- Backs up a bronze jaw that grips a meter blade, so that the grip lasts if the bronze relaxes with heat and age.
- The jaw is 19 mm wide and 0.8 thick. Its leaves' centre lines start 5.5 mm either side of the middle at the floor, lean in at 13 degrees and reach the throat 21 mm up. Above it they flare out by 12 degrees for 4 mm, then by 40 degrees for 3 mm.
- A 2.4 mm blade moves each leaf 0.8 mm at the throat, or one leaf 1.3 mm if it enters off centre.
- A blade that misses the jaw must not slip in between jaw and spring.
- The jaw's floor is held by an M4 screw in its centre, in a moulded seat 12.5 mm wide with walls 3 mm high.
- It carries no current by design. Outdoor box, closed against rain.
- 24,000 a year.

Stainless spring steel keeps its force at temperatures where bronze slowly gives way, and needs no coating here. The spring is a 0.5 mm strip, 19 mm wide like the jaw, blanked and formed on a multi-slide.

It wraps the jaw from outside. Its floor lies under the jaw's floor, with a 4.2 mm hole for the same screw, so it needs no fastening of its own. The bends follow the jaw's outside, and the whole is 11.8 mm wide at the seat.

The legs lean in at 13 degrees for 18 mm and press just below the throat. Taking the full 1.3 mm there and an effective length of 17 mm, the stress is 3 x 190,000 x 0.5 x 1.3/(2 x 17²) = 640 MPa, well under a yield of about 1,100.

Above the knee the legs flare by 13 degrees and end in short lips close behind the jaw's own. The gap left there is too narrow for a 2.4 mm blade.

CAD program (CadQuery, mm):

```python
"""Jaw spring. Hugs the jaw, presses its leaves together and flares out close behind their lips, so that no blade gets between."""

from math import atan2, copysign, cos, degrees, radians, sin, tan
import cadquery as cq

JAW_W = 19
JAW_HOLE = 4.2
JAW_T, JAW_GAP, JAW_THROAT, JAW_LEAN, JAW_FLARE = 0.8, 0.8, 21, 13, 12
LIP_ANGLE = 40
SPRING_T, SPRING_LEG, SPRING_FLARE, SPRING_TIP, SPRING_LIP = 0.5, 18, 13, 10, 2


def toward(point, length, angle):
    return point[0] + length * cos(radians(angle)), point[1] + length * sin(radians(angle))


def both_sides(points):
    return [(-x, z) for x, z in points[::-1]] + points


def strip(points, width, t, r):
    """Sheet bent along a centre line in XZ, centred on y."""
    headings = [degrees(atan2(q[1] - p[1], q[0] - p[0])) for p, q in zip(points, points[1:])]

    def side(d):
        """Start, three points of each bend's arc, and end, at d to the left of the centre line."""
        line = [toward(points[0], d, headings[0] + 90)]
        for corner, a, b in zip(points[1:-1], headings, headings[1:]):
            middle = (a + b) / 2
            bend = copysign(r + t / 2, b - a)  # positive to the left
            centre = toward(corner, bend / cos(radians(b - a) / 2), middle + 90)
            line += [toward(centre, d - bend, heading + 90) for heading in (a, middle, b)]
        return line + [toward(points[-1], d, headings[-1] + 90)]

    left, right = side(t / 2), side(-t / 2)[::-1]
    profile = cq.Workplane("XZ").moveTo(*right[-1])
    for line in (left, right):
        profile = profile.lineTo(*line[0])
        for i in range(1, len(line) - 1, 3):
            profile = profile.lineTo(*line[i]).threePointArc(line[i + 1], line[i + 2])
        profile = profile.lineTo(*line[-1])
    return profile.close().extrude(width / 2, both=True)


def leaf_root(t, gap, throat, lean, flare):
    """Root of a leaf's centre line, as x; its bends have a radius of two thicknesses."""
    a, b = radians(lean), radians(flare)
    x = (gap + t) / 2 - 2.5 * t * (tan((a + b) / 2) * sin(a) + cos(a) - 1)
    return x + (throat - t / 2) * tan(a)


jaw_root = leaf_root(JAW_T, JAW_GAP, JAW_THROAT, JAW_LEAN, JAW_FLARE)
root = (jaw_root + (JAW_T + SPRING_T) / 2 * tan(radians(45 + JAW_LEAN / 2)), SPRING_T / 2)
knee = toward(root, SPRING_LEG, 90 + JAW_LEAN)
tip = toward(knee, SPRING_TIP, 90 - SPRING_FLARE)
spring = strip(both_sides([root, knee, tip, toward(tip, SPRING_LIP, 90 - LIP_ANGLE)]), JAW_W, SPRING_T, 3 * JAW_T)
spring = spring.cut(cq.Workplane("XY").circle(JAW_HOLE / 2).extrude(SPRING_T))

result = spring
```
